Grippers are bolted to this part, the turning end of a 20 kg robot arm. They are changed often over its life.

Angles are seen from the tool, counted from the reducer's dowel hole; depths from the reducer's output face.

- Tool side: screws, recess and dowel of ISO 9409-1-50-4-M6, face 16 mm out. Four M6 on a 50 mm circle at 45°, at least 10 mm of thread; recess 31.5 mm; 6 mm dowel at 270°.
- Reducer output: 66 mm across; eight M4 threads on a 56 mm circle from 22.5°; hole for a 5 mm dowel at 28 mm radius.
- A fixed ring, 93 mm across, ends 5 mm behind the output face and may not be touched. A 4 mm gauge pin must pass into it at 39 mm radius, 90°.
- Peak: 73 N m of turning and 75 N m of bending.
- Splashes; 300 a year.

Threads that are used at every gripper change would wear out in aluminium, so I turn this from 42CrMo4 bar and blacken it. Blackening keeps off rust from the splashes only while it holds oil, so the flange is oiled when it is made and wiped with oil at every gripper change.

The disc is 86 mm across, wide enough for the gauge hole at 39 mm radius, and 20 mm long. Its rear rim reaches 4 mm over the reducer's output, which centres it, and stops 1 mm short of the fixed ring. That leaves 16 mm of solid metal, enough for 12 mm of M6 thread without breaking through.

The two screw circles nearly coincide, 50 and 56 mm, so their angles matter: between an M4 counterbore and the next M6 there remain 3.7 mm. The M4 heads are sunk 5 mm, below the tool's face.

Bending loads the worst M4 with 4 × 75 / (8 × 0.056) = 670 N, well inside its preload. The 5 mm dowel gives the tool's angle. A 20 mm bore through the middle saves weight.

CAD program (CadQuery, mm):

```python
"""Tool flange. z = 0 is its rear rim, 4 mm behind the reducer's output face; z runs toward the tool, and x toward the reducer's dowel hole."""

import math
import cadquery as cq

DOWEL_FIT = 0.02  # off the reamed hole that grips a dowel
LEAD = 0.5  # lead-in chamfer
DRILL_POINT = 140
PITCH = 1  # M6
TAP_DRILL = 5  # M6
CLEARANCE = 4.5  # M4
COUNTERBORE = 8  # M4

REDUCER_OUTPUT, OUTPUT_CIRCLE = 66, 56
J6_ZERO_PIN = 4
J6_ZERO_RADIUS = 39
FLANGE_DOWEL = 5
FLANGE_D = 86
FLANGE_LENGTH = 20
FLANGE_SEAT = 4
FLANGE_GRIP = 11
TOOL_CIRCLE, TOOL_RECESS, TOOL_DOWEL = 50, (31.5, 6), 6  # ISO 9409-1-50-4-M6


def flange_profile():
    r, seat, recess, floor = FLANGE_D / 2, REDUCER_OUTPUT / 2, TOOL_RECESS[0] / 2, FLANGE_LENGTH - TOOL_RECESS[1]
    outside = [(r - LEAD, 0), (r, LEAD), (r, FLANGE_LENGTH - 1), (r - 1, FLANGE_LENGTH)]
    inside = [(seat + LEAD, 0), (seat, LEAD), (seat, FLANGE_SEAT), (10, FLANGE_SEAT), (10, floor), (recess, floor), (recess, FLANGE_LENGTH - LEAD), (recess + LEAD, FLANGE_LENGTH)]
    return outside + inside[::-1]


def turned(profile):
    """Revolves an outline of (radius, height) about z."""
    return cq.Workplane("XZ").polyline(profile).close().revolve(360, (0, 0), (0, 1))


def reamed(d, depth):
    """A blind hole with a drill point, its mouth at the origin."""
    tip = d / 2 / math.tan(math.radians(DRILL_POINT / 2))
    return turned([(0, 0), (d / 2, 0), (d / 2, -depth), (0, -depth - tip)])


def tap(size, depth):
    """A blind tapped hole, its mouth at the origin."""
    return reamed(TAP_DRILL, depth + math.ceil(2 * PITCH)).union(
        cq.Workplane("XY").circle(size / 2).extrude(-depth)
    )


result = (
    turned(flange_profile())
    .copyWorkplane(cq.Workplane("XY", origin=(0, 0, FLANGE_LENGTH)))
    .polarArray(OUTPUT_CIRCLE / 2, 22.5, 360, 8)
    .cboreHole(CLEARANCE, COUNTERBORE, FLANGE_LENGTH - FLANGE_SEAT - FLANGE_GRIP)
    .pushPoints([(OUTPUT_CIRCLE / 2, 0)])
    .hole(FLANGE_DOWEL - DOWEL_FIT)
    .pushPoints([(0, J6_ZERO_RADIUS)])
    .hole(J6_ZERO_PIN)
)

tapped = tap(6, 12).translate((TOOL_CIRCLE / 2, 0, FLANGE_LENGTH))
for angle in (45, 135, 225, 315):
    result = result.cut(tapped.rotate((0, 0, 0), (0, 0, 1), angle))

result = result.cut(reamed(TOOL_DOWEL, 9).translate((0, -TOOL_CIRCLE / 2, FLANGE_LENGTH)))
```
